Below the white tail of a small patrol vehicle, a black apron closes the body down towards the road and carries a touch-sensitive strip. Heights are from the floor, and x is measured from midway between the axles.

- Tail: ABS, 4 thick, with its lower edge at 218. The apron is fixed to its inner face.
- The body's outer surface curves in plan. At 195 high it lies at x = −902 on the centre line and about −929 at 305 out.
- Strip: 22 high, from 192 to 214, and 540 to each side. Its 4 mm lead passes inwards 120 right of centre, at 209.
- Wheel openings: more than 430 out, nothing may lie ahead of a line from x = −896 at 120 high to −917 at 245.
- Lower edge: no lower than 130.
- A firm backing behind the strip, out to 305 each side, takes pushes of 250 N.
- Rain, stones. 60 a year.

The surface curves both ways, which rules out folded sheet, and 60 a year doesn't pay for an injection mould. ABS is vacuum-formed and trimmed on a router. It bonds well to the ABS tail and expands at the same rate. In the sun the black apron gets hotter than the white tail: 20 K more would lengthen its 1060 by about 1.9. Held back by the bond, it is under about 4 MPa instead, a tenth of what ABS bears.

The wall is 3 thick. Out to 305 each side it only has to spread a push into the backing behind it; farther out it backs the strip alone, which is to be tested. The piece lies behind the tail's wall with 0.18 for adhesive and runs from 150 to 238 high, so it laps the tail by 20.

It runs in one piece across the vehicle, which gives the strip an unbroken seat, and the router cuts it back at both wheel openings. A 6 mm hole passes the strip's lead. As a separate piece it is painted black without masking the tail.

CAD program (CadQuery, mm):

```python
"""Rear valance."""

import math
import cadquery as cq

AXLE_X = 675
AXLE_Z = 230
TYRE_D = 460
WALL = 4
LENS_T = 3
BOND = 0.18
ROOF_Z = 1100
CABIN = [
    (20, -860, 860, 452, 12, 9), (110, -885, 900, 476, 12, 9), (178, -900, 936, 498, 12, 9), (196, -902, 942, 498, 12, 9),
    (212, -903, 943, 474, 12, 9), (250, -904, 940, 478, 12, 9), (340, -890, 916, 494, 11, 10), (440, -868, 864, 502, 10, 11),
    (540, -832, 806, 496, 10, 8.5), (650, -762, 744, 482, 11, 6.3), (715, -706, 712, 471, 12, 5.6), (742, -678, 698, 466, 12, 5.4),
    (768, -720, 682, 462, 13, 5.3), (784, -720, 673, 460, 13, 5.2), (860, -716, 630, 449, 13, 4.7), (900, -708, 616, 441, 13, 4.4),
    (950, -658, 613, 429, 12, 4), (990, -610, 610, 413, 10.5, 3.6), (1010, -586, 606, 401, 9, 3.4), (1032, -556, 570, 383, 8, 3.4), (1062, -508, 514, 350, 7, 3.5),
    (1090, -446, 440, 302, 6, 3.7), (ROOF_Z, -318, 340, 264, 4.4, 4.4)]
CABIN_ROUND = (3.8, 2.3)  # how flat tail and nose are across
REAR_WING = [(-90, 250, 200), (-25, 262, 200), (0, 274, 200), (25, 288, 180), (50, 334, 160), (72, 350, 160), (100, 368, 170), (125, 354, 190), (150, 316, 200), (180, 286, 200), (215, 275, 200), (270, 270, 200)]
WING_ROOT, WING_CREST_Y, WING_Y, WING_FULL, WING_BLEND = 190, 430, 568, 2.1, 80
LIP_Y, LIP_BLEND, LIP_DRAFT = 554, 12, 5
BUMPER_Z = 218
VALANCE_Z = 150
LAP = 10
TAIL_FOOT = (-772, 452)
REAR_ARCH = [(-458, 80), (-424, 200), (-436, 312), (-486, 396), (-562, 446), (-665, 467), TAIL_FOOT, (-850, 408), (-901, 335), (-917, 245), (-896, 120)]
EDGE_LEAD = (-120, 209)


def bisect(keys, key):
    """How many of the sorted keys are no greater than the key."""
    low, high = 0, len(keys)
    while low < high:
        middle = (low + high) // 2
        low, high = (low, middle) if key < keys[middle] else (middle + 1, high)
    return low


def faired(rows):
    """A fair curve guided by the rows, as a function of their first column."""
    for _ in range(6):
        rows = [rows[0], *(tuple(u + (v - u) * t for u, v in zip(a, b)) for a, b in zip(rows, rows[1:]) for t in (0.25, 0.75)), rows[-1]]
    keys = [r[0] for r in rows]

    def at(key):
        k = min(max(bisect(keys, key), 1), len(keys) - 1)
        t = (key - keys[k - 1]) / (keys[k] - keys[k - 1])
        return [u + (v - u) * t for u, v in zip(rows[k - 1][1:], rows[k][1:])]
    return at


cabin_lines, rear_crest = map(faired, (CABIN, REAR_WING))


def blend(a, b, radius):
    """The nearer of two surfaces, with a fillet between them."""
    return min(a, b) - max(radius - abs(a - b), 0) ** 3 / (6 * radius ** 2)


def off_waterline(x, y, line, across):
    tail, nose, half, *square = line
    reach, p, q = (nose, square[1], across[1]) if x > 0 else (tail, square[0], across[0])
    u, v = max(x / reach, 1e-6), max(abs(y) / half, 1e-6)
    level = u ** p + v ** q
    return level * math.log(level) / math.hypot(p * u ** (p - 1) / reach, q * v ** (q - 1) / half)


def cabin(x, y, z):
    return max(off_waterline(x, y, cabin_lines(min(z, ROOF_Z)), CABIN_ROUND), z - ROOF_Z)


def body(x, y, z):
    """How far a point lies outside the body: the cabin, blended into the rear wings, with a flat lip at the arches."""
    along, up, out = abs(x) - AXLE_X, z - AXLE_Z, abs(y) - WING_CREST_Y
    crest, inboard = rear_crest((math.degrees(math.atan2(up, along)) + 90) % 360 - 90)
    u = max(math.hypot(along, up) - WING_ROOT, 0) / (crest - WING_ROOT)
    v = out / (WING_Y - WING_CREST_Y) if out > 0 else -out / inboard
    wing = ((u ** WING_FULL + v ** WING_FULL) ** (1 / WING_FULL) - 1) * (crest - WING_ROOT)
    lip = LIP_Y - min(math.hypot(along, up) - TYRE_D / 2, 200) * math.tan(math.radians(LIP_DRAFT))
    return -blend(-blend(cabin(x, y, z), wing, WING_BLEND), lip - abs(y), LIP_BLEND)


def meet(form, start, way, reach=1200):
    """Where a line from inside the form comes out of it."""
    (x, y, z), (a, b, c), near, far = start, cq.Vector(*way).normalized().toTuple(), 0, reach
    for _ in range(22):
        t = (near + far) / 2
        near, far = (t, far) if form(x + a * t, y + b * t, z + c * t) <= 0 else (near, t)
    return cq.Vector(x + a * t, y + b * t, z + c * t)


def normal(form, p):
    x, y, z, e = *p.toTuple(), 0.05
    return cq.Vector(form(x + e, y, z) - form(x - e, y, z), form(x, y + e, z) - form(x, y - e, z), form(x, y, z + e) - form(x, y, z - e)).normalized()


def spread(curve, start, end, count, keen=45):
    """Parameters that space points evenly along a curve, and closer where it turns."""
    steps = [start + (end - start) * k / (4 * count) for k in range(4 * count + 1)]
    points = [curve(t) for t in steps]
    chords = [b - a for a, b in zip(points, points[1:])]
    turns = [0, *((b.normalized() - a.normalized()).Length for a, b in zip(chords, chords[1:]))]
    for _ in range(40):
        turns = [(a + b + c) / 3 for a, b, c in zip(turns[:1] + turns, turns, turns[1:] + turns[-1:])]
    run = [0]
    for c, t in zip(chords, turns):
        run.append(run[-1] + c.Length + keen * t)
    marks = [(min(bisect(run, s := run[-1] * k / count), 4 * count), s) for k in range(count + 1)]
    return [steps[k - 1] + (steps[k] - steps[k - 1]) * (s - run[k - 1]) / (run[k] - run[k - 1]) for k, s in marks]


def both_sides(half):
    """A section of (point, normal) from its left half, which starts on the centre line."""
    return [tuple(cq.Vector(v.x, -v.y, v.z) for v in spot) for spot in half[:0:-1]] + half


def flattened(section, across):
    """The section with its wall kept in the plane square to 'across'."""
    flat = []
    for p, n in section:
        m = n - across * n.dot(across)
        flat.append((p, m * (1 / m.dot(n))))
    return flat


def waterlines(form, low, high, count, around, first, last):
    """Level sections of a form, from the heading 'first' round to 'last' on both sides."""
    level = lambda z: lambda a: meet(form, (0, 0, z), (math.cos(math.radians(a)), math.sin(math.radians(a)), 0))
    sections = []
    for z in spread(lambda z: level(z)(first), low, high - 0.1, count, 20):
        points = [level(z)(a) for a in spread(level(z), first, last, around)]
        sections.append(both_sides([(p, normal(form, p)) for p in points]))
    up = cq.Vector(0, 0, 1)
    return [flattened(sections[0], up), *sections[1:-1], flattened(sections[-1], up)]


def curve(section, depth):
    """The section's curve at a depth under the skin, in lengths of about a dozen points."""
    points = [p - n * depth for p, n in section]
    spline = cq.Edge.makeSpline(points, parameters=list(range(len(points))))._geomAdaptor()
    count = max(1, len(points) // 12)
    marks = [round((len(points) - 1) * k / count) for k in range(count + 1)]
    return [
        cq.Edge.makeSpline(points[a:b + 1], tangents=[cq.Vector(spline.DN(k, 1)) for k in (a, b)], parameters=list(range(b - a + 1)), scale=False)
        for a, b in zip(marks, marks[1:])]


def layer(sections, outer, inner):
    """The wall between two depths under the skin."""
    wires = []
    for s in sections:
        a, b = curve(s, outer), curve(s, inner)
        wires.append(cq.Wire.assembleEdges([
            *a, cq.Edge.makeLine(a[-1].endPoint(), b[-1].endPoint()),
            *b[::-1], cq.Edge.makeLine(b[0].startPoint(), a[0].startPoint())]))
    return cq.Workplane(obj=cq.Solid.makeLoft(wires))


def seat(form, start, way, along=(1, 0, 0)):
    """The plane that touches the skin where a line comes out of it."""
    p = meet(form, start, way)
    n = normal(form, p)
    along = cq.Vector(*along)
    return cq.Plane(origin=p, xDir=along - n * n.dot(along), normal=n)


def drill(plane, d, depth):
    return cq.Workplane(plane).workplane(offset=-depth).circle(d / 2).extrude(depth + 0.7 * d)


def arch_cut(side):
    return (
        cq.Workplane("XZ", origin=(0, side * WING_CREST_Y, 0))
        .spline(REAR_ARCH)
        .close()
        .extrude(-side * (700 - WING_CREST_Y))
    )


GLAZED = (WALL + BOND, WALL + BOND + LENS_T)  # depths of what is bonded behind a panel

valance_lines = waterlines(body, VALANCE_Z - 40, BUMPER_Z + 50, 12, 36, 180, 146)
strip = (
    cq.Workplane("XY", origin=(-950, 0, VALANCE_Z))
    .box(300, 1400, BUMPER_Z + 2 * LAP - VALANCE_Z, centered=(True, True, False))
)

result = (
    layer(valance_lines, *GLAZED)
    .intersect(strip)
    .cut(arch_cut(-1))
    .cut(arch_cut(1))
    .cut(drill(seat(body, (-500, *EDGE_LEAD), (-1, 0, 0), (0, 1, 0)), 6, 20))
)
```
